- The stub on the far edge of a toy's remote control; it shields the end of a wire aerial.
- Datum: its own axis, z 0 at the inner end, z outward.
- The remote's two halves meet in a plane through this axis and close round the stub. From z 1.4 to the case's outer face, at about z 5.3, they leave a round-ended opening of 22.2 × 10.6 mm.
- Inside, each half has three ribs, at the middle and 6 mm to each side. Their notches are 1.4 mm wide at the bottom, 6 mm from the axis, from z 0 to 1.4.
- Aerial: 0.8 mm wire along the axis to z 17; no metal near it.
- Children pick the remote up by the stub: 10 N sideways at the tip, nearly five times the remote's weight.
- No sharp end. Reach at most z 60.
- No tools or glue to fit it. 100,000 a year.

The closing halves can do the fastening. A flange 1.4 mm thick and 12 mm high fills the ribs' notches, so the stub can neither pull out nor rock. In front of the flange, the base tapers from 22 × 10.4 to 21.8 × 10.2 mm. It fills the opening with 0.11 to 0.16 mm of play all round, and its oval shape stops the stub turning.

ABS lets the radio signal through and is moulded along the axis, with no slides. The round part tapers from 9.6 to 8.4 mm and ends at z 43.8 with a 3 mm rounding. It is hollow nearly to the tip, for the wire and to keep the wall at about 1.5 mm, so that it does not sink.

The round part is loaded most where it leaves the base, 35 mm from the tip: 10 N × 35 mm = 350 N·mm. The tube there is 9.6 mm outside and 6.4 inside, with a section modulus of 70 mm³. That gives 5 MPa, far below what ABS bears.

The weakest place is the base's roof under the tube, 1.4 mm thick over a hollow 7.4 mm wide. When the tip is pushed along the oval's length, one half of the tube pulls on the roof and the other presses, 6.5 mm apart: 350 N·mm / 6.5 mm = 54 N each. Across the hollow that bends the roof with 54 N × 7.4 mm / 12 = 33 N·mm. Some 5 mm of roof share it, with a section modulus of 1.6 mm³. That gives about 20 MPa, half of the 40 MPa that ABS bears.

The part in CadQuery (millimetres):

```python
"""Antenna stub. Along z, from the flange's inner face.
STUB_FLANGE, STUB_TIP and the last figure of STUB_BASE count from a point in the remote, 58.2 mm further in."""

import math
import cadquery as cq

DRAFT = 0.7
STUB_D = (9.6, 8.4)
STUB_TIP = 102
STUB_BASE = (22, 10.4, 67)
STUB_FLANGE = (58.2, 59.6)
STUB_LIP = 0.8


def post(root, tip, d, draft):
    """A round boss or cored hole along z, d across at its tip and drafted toward its root."""
    high = tip - root
    radius = d / 2 + high * math.tan(math.radians(draft))
    return cq.Workplane("XY").workplane(offset=root).circle(radius).extrude(high, taper=draft)


def oval(length, width, root, tip, draft=DRAFT):
    """A round-ended pad or pocket along z, sized at its tip."""
    high = tip - root
    more = 2 * high * math.tan(math.radians(draft))
    return (
        cq.Workplane("XY")
        .workplane(offset=root)
        .slot2D(length + more, width + more)
        .extrude(high, taper=draft)
    )


(root, tip), (wide, thick, end), start = STUB_D, STUB_BASE, STUB_FLANGE[0]
flange, base, long = STUB_FLANGE[1] - start, end - start, STUB_TIP - start

result = (
    post(base - 1, long, tip, math.degrees(math.atan((root - tip) / 2 / (long - base))))
    .faces(">Z")
    .edges()
    .fillet(3)
    .union(oval(wide - 0.2, thick - 0.2, flange, base))
    .union(oval(wide + 2.4, thick + 2 * STUB_LIP, 0, flange))
    .cut(oval(wide - 3, thick - 3, -1, base - 1.4))
    .cut(post(0, long - 1.8, tip - 3, 0.9))
)
```
